At each end of a robot's forearm, a servo bracket has to be joined to the tube between them. This piece makes that joint.

The datum is the centre of the hole pattern in the bracket's flat top plate: an 8 mm bore and M2 holes on a 16.7 mm circle. The plate is 1.5 mm thick. The tube's hub has to stand square to it, with its flange face 25 mm from the datum and its axis 14.5 mm below the plate's top face. The hub's flange is 22 mm across, with a pilot of 7.8 x 1.2 mm and tapped M2 holes on a 16.7 mm circle.

Below the plate, the servo's lugs reach to 21.8 mm from the datum towards the hub. They lie at least 13.5 mm to one side of the datum.

With the load held out level, the joint bends with about 1.3 N m, downwards at the hand. Weight counts. Two per arm, 4,000 a year.

One bend joins two faces at right angles, so this is an L of 5052 sheet, laser-cut, bent once and anodised black.

The bending moment tries to open or close the L, which sheet resists poorly, so thickness decides. The full moment can still act at the screw hole next to the bend, across 21.9 mm of metal. At 2 mm thick, 1.3 N m gives about 90 MPa against a yield near 190. At 1.5 mm it would be about 160 MPa, with 2.4 times the spring.

The upper leg lies on the plate and ends in a 12 mm radius round the hole pattern. The other leg drops 28.5 mm from the top face, enough to back the hub's whole flange. Its inner face is 23 mm from the datum, 1.2 mm clear of the servo's lugs. The heads of the hub's screws stand 1.6 mm off that face, but they don't meet the lugs, which lie beside the 24 mm wide leg.

Both legs have an 8 mm bore and four 2.1 mm holes. The hub's pilot sits in the bore, so the screws don't have to centre it.

The part in build123d (millimetres):

```python
"""L connector. The origin is the middle of the top leg's hole pattern, on its outer face."""

from build123d import *

SHEET, THICK_SHEET = 1.5, 2  # the upper arm and the L connectors carry the whole moment and take the thick one; bends have a radius of one thickness
PATTERN_BORE = 8
PATTERN_PCD = 16.7
CLOSE_HOLE = 2.1  # where two sheets meet; a jig's pins in the two free holes line them up while the screws go in
STRIP = 24  # width of both legs
L_TOP_HOLE, L_HUB_HOLE, L_LEG, L_CORNER = 25, 16.5, 28.5, 8


def hole_pattern(hole=CLOSE_HOLE):
    with BuildSketch() as holes:
        Circle(PATTERN_BORE / 2)
        with PolarLocations(PATTERN_PCD / 2, 4):
            Circle(hole / 2)
    return holes.sketch


def bent_section(outside, sheet=SHEET):
    """The sheet's section along its outer corners; the metal lies to the left of their run."""
    points = [Vector(p) for p in outside]
    lefts = [Vector(a.Y - b.Y, b.X - a.X).normalized() for a, b in zip(points, points[1:])]
    mitres = [lefts[0], *[(a + b) / (1 + a.dot(b)) for a, b in zip(lefts, lefts[1:])], lefts[-1]]
    inside = [p + m * sheet for p, m in zip(points, mitres)]
    with BuildSketch() as section:
        Polygon(*points, *inside[::-1], align=None)
        for corners, radius in ((inside, sheet), (points, 2 * sheet)):
            fillet([v for v in section.vertices() if any((Vector(v) - p).length < 0.01 for p in corners[1:-1])], radius)
    return section.sketch


section = bent_section([(STRIP, 0), (-L_TOP_HOLE, 0), (-L_TOP_HOLE, -L_LEG)], THICK_SHEET)
pattern = hole_pattern()
with BuildPart() as connector:
    with BuildSketch(Plane.XZ):
        add(section)
    extrude(amount=STRIP / 2, both=True)
    fillet(connector.edges().filter_by(Axis.X).group_by(Axis.Z)[0], L_CORNER)
    with BuildSketch():
        Circle(STRIP / 2)
        Rectangle(L_TOP_HOLE, STRIP, align=(Align.MAX, Align.CENTER))
        add(pattern, mode=Mode.SUBTRACT)
    extrude(amount=-L_LEG, mode=Mode.INTERSECT)
    with BuildSketch(Plane.YZ.offset(-L_TOP_HOLE)):
        with Locations((0, -L_HUB_HOLE)):
            add(pattern)
    extrude(amount=THICK_SHEET, mode=Mode.SUBTRACT)

result = connector.part
```
